Two of these pieces, one above and one below, form the handle of a toy grabber on a 25 mm plastic tube that carries a 0.8 mm rubber band. Positions are from the tube's axis and the handle's middle.

- Hold 200 N along the tube, yet come loose by hand for adjustment.
- A guide slides inside the tube with 0.6 mm of play and must stay free.
- Carry a 32 mm cord spool on one side and a 23 mm wire pulley on the other, each on an axis 34.8 mm forward and 44.7 mm out. Both run on 11 mm bushes that sit in the halves, and need 16 mm of height between them.
- Carry a 4 mm thick finger lever that turns about an axis 32 mm out. It stops against a flat wall 22 mm out.
- A wire and a cord arrive along the tube, about 17 mm out on either side, and turn 30° outward to the wheels in 3 mm plastic tubes.
- Cord pull reaches 92 N, wire pull 100 N.
- 200,000 pieces a year.

Since the layout is symmetrical about the tube, one ABS moulding turned over makes both halves.

The halves meet face to face, so hard tightening can't crush the tube. The seat's radius is 13.1 mm against 13.3 mm over the rubber, a squeeze of 0.2 mm. Even rigid rubber would close the bore by only 0.4 mm, and the guide stays free.

M5 clamp bolts pass 32 mm out, one of them through the lever's axis. There each half has a 9.6 mm journal with a 12 mm shoulder. The journals meet and leave a 4.5 mm slot, so the lever turns freely under a tight bolt.

The arms sweep forward to eyes of about 11.3 mm for the bushes. Short of the eyes they are cored from outside to a 1.8 mm floor inside a rim, with two 2 mm fins underneath for stiffness. The fins slope away toward the spool. Half-round beds hold the line tubes between narrower mouths, so these can't slide out.

CAD program (CadQuery, mm):

```python
"""Bracket half. The upper half; the lower one is the same piece turned over. The wing nuts draw the halves face to face, and only the liner is squeezed.
Were the rubber rigid, the bore would close by 0.4, and the guide has 0.6 of play."""

import cadquery as cq
from math import cos, radians, sin, sqrt, tan

WALL = 1.8
DRAFT = 1
BOLT_HOLE = 5.3
PLAY = 0.3  # running fits, and the least play of a cut piece
END_PLAY = 0.5
TUBE_D = 25
MARK_W = 4
BRACKET_W = 22
BRACKET_TOP = 12.5
BODY_Y, CLAMP_Y = 22, 32
ARM_L, ARM_ANGLE, ARM_UNDER, ARM_BLEND = 37, 20, 8, 6
FIN_T, FIN_PITCH, FIN_L = 2, 6.4, 22  # two fins stiffen each arm from below
HUMP_R, HUMP_BLEND, SADDLE_R, TROUGH_Z = 18, 18, 16.3, 3.8  # the saddle is thick enough for a full squeeze, which leaves its rim a little low
CLAMP_BOSS_D, PIVOT_BOSS_D, PIVOT_D = 10, 12, 9.6
RIM_FILLET = 0.7
BUSH_D = 11
WAY_Y, WAY_R, WAY_TURN, WAY_MOUTH = 16.5, 15, 30, 2.2  # wire and red cord turn toward pulley and spool inside the bracket
LINE_GUIDE_D = 3
LINER_SEAT = 0.6
THRUST_D = 14.5
TRIGGER_T = 4


def polar(r, angle, centre=(0, 0)):
    return (centre[0] + r * cos(radians(angle)), centre[1] + r * sin(radians(angle)))


def lean(depth, angle=DRAFT):
    return depth * tan(radians(angle))


ARM_X, ARM_Y = polar(ARM_L, ARM_ANGLE, (0, CLAMP_Y))
WAY_END_X = BRACKET_W / 2 - WALL
WAY_BEND_X = WAY_END_X - WAY_R * sin(radians(WAY_TURN))
WAY_END = polar(WAY_R, WAY_TURN - 90, (WAY_BEND_X, WAY_Y + WAY_R))


def bracket_outline(inset, z=0):
    """The bracket from above: a bar across the tube and two arms swept forward."""
    r = BRACKET_W / 2 - inset
    half_turn = radians(90 - ARM_ANGLE) / 2
    knee = CLAMP_Y - r * tan(half_turn)
    blend = (ARM_BLEND + inset) * tan(half_turn)  # from the knee to the ends of its fillet
    end, clamp = (ARM_X, ARM_Y), (0, CLAMP_Y)
    return (
        cq.Workplane("XY", origin=(0, 0, z))
        .moveTo(r, 0)
        .lineTo(r, knee - blend)
        .tangentArcPoint(polar(blend, ARM_ANGLE, (r, knee)), relative=False)
        .lineTo(*polar(r, ARM_ANGLE - 90, end))
        .threePointArc(polar(r, ARM_ANGLE, end), polar(r, ARM_ANGLE + 90, end))
        .lineTo(*polar(r, ARM_ANGLE + 90, clamp))
        .threePointArc(polar(r, ARM_ANGLE / 2 + 135, clamp), (-r, CLAMP_Y))
        .lineTo(-r, 0)
        .mirrorX()
    )


def arm_fins(length, bottom):
    """Two fins that hang under an arm from its boss along +X; long ones slope away to clear the spool."""
    fins = (
        cq.Workplane("XY", origin=(length / 2, 0, ARM_UNDER))
        .rarray(1, FIN_PITCH, 1, 2)
        .rect(length, FIN_T)
        .extrude(bottom - ARM_UNDER, taper=DRAFT)
    )
    if length == FIN_L:
        slope = (
            cq.Workplane("XZ")
            .polyline([(PIVOT_BOSS_D / 2 + 1, bottom), (FIN_L + 1, bottom), (FIN_L + 1, ARM_UNDER), (FIN_L - 0.5, ARM_UNDER)])
            .close()
            .extrude(FIN_PITCH, both=True)
        )
        fins = fins.cut(slope)
    return fins


def line_way(d, past):
    """A round way through the bracket on its +Y side: straight, then bent outward; it runs on by past at both ends."""
    path = (
        cq.Workplane("XY")
        .moveTo(-WAY_END_X - past, WAY_Y)
        .lineTo(WAY_BEND_X, WAY_Y)
        .tangentArcPoint(WAY_END, relative=False)
        .lineTo(*polar(past, WAY_TURN, WAY_END))
    )
    return cq.Workplane("YZ", origin=(-WAY_END_X - past, WAY_Y, 0)).circle(d / 2).sweep(path)


floor, inside, shoulder = ARM_UNDER + WALL, BRACKET_W / 2 - WALL, (TRIGGER_T + END_PLAY) / 2

# seen from the front: the hump over the tube, and room under the arms
blend_z = BRACKET_TOP + HUMP_BLEND
blend_y = sqrt((HUMP_R + HUMP_BLEND) ** 2 - blend_z**2)
share = HUMP_R / (HUMP_R + HUMP_BLEND)
hump_y, hump_z = blend_y * share, blend_z * share
front = (
    cq.Workplane("YZ")
    .moveTo(-BODY_Y, 0)
    .lineTo(BODY_Y, 0)
    .lineTo(BODY_Y + lean(ARM_UNDER), ARM_UNDER)
    .lineTo(2 * ARM_Y, ARM_UNDER)
    .lineTo(2 * ARM_Y, BRACKET_TOP)
    .lineTo(blend_y, BRACKET_TOP)
    .tangentArcPoint((hump_y, hump_z), relative=False)
    .threePointArc((0, HUMP_R), (-hump_y, hump_z))
    .tangentArcPoint((-blend_y, BRACKET_TOP), relative=False)
    .lineTo(-2 * ARM_Y, BRACKET_TOP)
    .lineTo(-2 * ARM_Y, ARM_UNDER)
    .lineTo(-BODY_Y - lean(ARM_UNDER), ARM_UNDER)
    .close()
    .extrude(2 * ARM_L, both=True)
)
half = bracket_outline(0).extrude(HUMP_R + 1, taper=DRAFT).intersect(front)
half = (
    half.edges("not |X")
    .filter(lambda edge: edge.BoundingBox().zmin > BRACKET_TOP - 0.1)
    .fillet(RIM_FILLET)
)

# cored out from above, leaving the rim and the saddle
half = half.cut(bracket_outline(WALL + 0.2, floor).extrude(HUMP_R, taper=-DRAFT))
trough = (
    cq.Workplane("XY", origin=(0, 0, floor))
    .rect(2 * inside - 0.4, 2 * (BODY_Y - WALL) - 1)
    .extrude(TROUGH_Z - floor, taper=DRAFT)
)
saddle_y = sqrt(SADDLE_R**2 - WALL**2)
saddle = (
    cq.Workplane("YZ")
    .moveTo(-saddle_y, WALL)
    .threePointArc((0, SADDLE_R), (saddle_y, WALL))
    .close()
    .extrude(inside + 1, both=True)
)
half = half.cut(trough).union(saddle)

# fins under the arms: level from the body to the boss, then running out
for side in (-1, 1):
    for heading, foot in ((-90, CLAMP_Y - BODY_Y + 1), (ARM_ANGLE, FIN_L)):
        fins = arm_fins(foot, shoulder + 0.1)
        half = half.union(fins.rotate((0, 0, 0), (0, 0, 1), side * heading).translate((0, side * CLAMP_Y, 0)))

# bosses for the wing bolts and the trigger, and the arms' eyes
for side in (-1, 1):
    clamp = cq.Workplane("XZ", origin=(0, side * CLAMP_Y, 0))
    boss = (
        clamp.polyline([
            (0, 0),
            (PIVOT_D / 2, 0),
            (PIVOT_D / 2, shoulder),
            (PIVOT_BOSS_D / 2, shoulder),
            (PIVOT_BOSS_D / 2 + 0.1, ARM_UNDER),
            (CLAMP_BOSS_D / 2 + lean(BRACKET_TOP - floor), floor),
            (CLAMP_BOSS_D / 2, BRACKET_TOP),
            (0, BRACKET_TOP),
        ])
        .close()
        .revolve(360, (0, 0), (0, 1))
    )
    bolt_hole = (
        cq.Workplane("XZ", origin=(0, side * CLAMP_Y, 0))
        .polyline([(0, 0), (BOLT_HOLE / 2 + 0.12, 0), (BOLT_HOLE / 2, BRACKET_TOP), (0, BRACKET_TOP)])
        .close()
        .revolve(360, (0, 0), (0, 1))
    )
    half = half.union(boss).cut(bolt_hole)

    eye_at = cq.Vector(ARM_X, side * ARM_Y, ARM_UNDER)
    eye_h = BRACKET_TOP - ARM_UNDER
    eye = cq.Solid.makeCone(inside + 0.8, inside + 0.7, eye_h, eye_at)
    groove = (
        cq.Workplane("XZ", origin=eye_at)
        .polyline([
            (THRUST_D / 2, 0),
            (inside - 0.2, 0),
            (inside - 0.3, eye_h - WALL),
            (THRUST_D / 2 + 0.1, eye_h - WALL),
        ])
        .close()
        .revolve(360, (0, 0), (0, 1))
    )
    bush_hole = cq.Solid.makeCone((BUSH_D + PLAY) / 2, (BUSH_D + PLAY) / 2 - 0.05, eye_h, eye_at)
    half = half.union(cq.Workplane(obj=eye)).cut(groove).cut(cq.Workplane(obj=bush_hole))

# the seat for the tube in its liner
half = half.cut(cq.Workplane("YZ").circle(TUBE_D / 2 + LINER_SEAT).extrude(BRACKET_W, both=True))

# a bed for each line guide, between two narrower mouths
for cutter in (line_way(LINE_GUIDE_D + 0.1, 0.1), line_way(WAY_MOUTH, 3 * WALL)):
    half = half.cut(cutter).cut(cutter.mirror("XZ"))

# the notch that lines the bracket up on the tube
notch = (
    cq.Workplane("YZ")
    .polyline([(-MARK_W / 2, HUMP_R + 0.5), (0, HUMP_R - 0.5), (MARK_W / 2, HUMP_R + 0.5)])
    .close()
    .extrude(BRACKET_W)
)
half = half.cut(notch)

result = half
```
